An angle sensor must sit in front of a magnet that turns with a robot's flipper shaft, at the open mouth of a 64 mm gear cavity. Design what holds it there. The datum is the inner face of the plate that closes the cavity. The magnet's face is 5 mm behind it, on the shaft's axis. The sensor is 2.3 mm thick, weighs 4 g, has M3 threads 20 mm either side of its centre, and must come within 1 mm of the magnet without touching. The case offers M3 threads 38 mm either side of the axis and can be recessed to suit. The whole case may slide 4 mm along the plate, so nothing may rub on it. Grease fills the cavity. Eight a year.

Depth decides this part. Of the 5 mm in front of the magnet, the sensor takes 2.3. A 2 mm bar set 0.2 mm below the closing plate leaves 0.5 mm to the magnet and does not rub when the case slides.

The bar bridges the cavity and is fixed to the case, so the sensor stays on the axis wherever the case is clamped. It is laser-cut from 5052 aluminium, which does not draw off the magnet's field as a steel bar would.

It is 88 x 12 mm with round ends, which leaves 6 mm from the outer holes to the ends. All four M3 holes are countersunk from the plate's side. The countersinks are about 1.7 mm deep, so the heads lie flush in 2 mm sheet.

The part in CadQuery (millimetres):

```python
"""Sensor bar. z = 0 is its face toward the closing plate, 0.2 mm behind that plate's inner face; z points to the plate, and the sensor bears on z = -2."""

import math
import cadquery as cq

CLEAR = {3: 3.4, 4: 4.5, 5: 5.5, 6: 6.6}
SUNK_HEAD = 2.24  # ISO 10642 head, in diameters
SENSOR_SCREW_X = 20
SENSOR_BAR = (88, 12)
SENSOR_BAR_THICKNESS = 2
SENSOR_BAR_SCREW_X = 38


def polar(radius, degrees):
    return radius * math.cos(math.radians(degrees)), radius * math.sin(math.radians(degrees))


def ring_of(radius, count, start=0):
    return [polar(radius, start + 360 * k / count) for k in range(count)]


def countersunk_hole(points, d):
    return points.cskHole(CLEAR[d], SUNK_HEAD * d, 90)


SENSOR_HOLES, SENSOR_BAR_HOLES = (ring_of(x, 2) for x in (SENSOR_SCREW_X, SENSOR_BAR_SCREW_X))

bar = cq.Workplane("XY").slot2D(*SENSOR_BAR).extrude(-SENSOR_BAR_THICKNESS)
bar = countersunk_hole(bar.pushPoints(SENSOR_HOLES + SENSOR_BAR_HOLES), 3)

result = bar
```
